Job: press a 3 mm rubber blade evenly against the curved wall of a robot's squeegee, so that no air leaks in behind it.

Heights count from the wall's lower edge, angles from straight back. The blade lies inside the wall, and its free face has a radius of 331 mm. It runs 74° to each side and from 21 mm below the datum to 33 mm above it. The wall itself ends 31 mm above. Six M4 screws pass through your part and the blade into the wall, 15 mm up, at ±13°, ±39° and ±65°. Their heads are 7.6 mm across.

A small caster swings out to 323 mm from the arc's centre; keep clear of it. The blade drags on the floor with at most 25 N. It is always wet, with detergent. One per robot, 800 a year.

The screws are about 150 mm apart, and the strip must press the rubber between them too. The rubber pushes on its convex side, so each length works as a shallow arch, 8.5 mm high between two screws. That lets 1 mm of sheet do the job, and leaves 7 mm to the caster.

Stainless 304 stands the wet. The strip is cut by laser with its six 4.5 mm holes, then rolled to an outer radius of 331 mm.

It is 34 mm high with the holes at mid-height, so it fits either way up. It covers the wall's whole height and stands out by 2 mm below and 1 mm above. The lower 19 mm of the blade stay free to bend.

The ends stop 1.5° short of the blade's, about 9 mm, so that rubber and not a steel edge forms the outer corner.

The model, in CadQuery:

```python
"""Front clamp, drawn in its place in the robot with the squeegee raised.

z counts from the floor: the wall's lower edge lies at z = 66. The arc's centre is at y = -49, and straight back is +y.
"""

import math
import cadquery as cq

FRONT_ARC = (-49, 334, 74)
BLADE_T = 3
CLAMP_T = 1
CLAMP_Z = (64, 98)
CLAMP_SHORT = 1.5
BLADE_SCREW_Z = 81
FRONT_SCREWS = range(-65, 66, 26)


def polar(radius, bearing):
    """Bearings run from the front (-y) toward the left (+x)."""
    return (radius * math.sin(math.radians(bearing)), -radius * math.cos(math.radians(bearing)))


def curved_strip(centre_y, radius, t, span, z0, z1):
    """A rolled strip, span degrees to each side of straight back."""
    return (
        cq.Workplane("XY", origin=(0, centre_y, z0))
        .moveTo(*polar(radius, 180 - span))
        .threePointArc(polar(radius, 180), polar(radius, 180 + span))
        .lineTo(*polar(radius + t, 180 + span))
        .threePointArc(polar(radius + t, 180), polar(radius + t, 180 - span))
        .close()
        .extrude(z1 - z0)
    )


arc = FRONT_ARC
out = -BLADE_T - CLAMP_T
t = CLAMP_T
heights = CLAMP_Z
d = 4.5
short = CLAMP_SHORT

strip = curved_strip(arc[0], arc[1] + out, t, arc[2] - short, *heights)

# The blade's screws, square to the strip
for a in FRONT_SCREWS:
    axis = cq.Plane(origin=(0, arc[0], BLADE_SCREW_Z), xDir=(0, 0, 1), normal=(*polar(1, 180 + a), 0))
    screw = cq.Workplane(axis).workplane(offset=arc[1] + out - 1).circle(d / 2).extrude(10 + 1)
    strip = strip.cut(screw)

result = strip
```
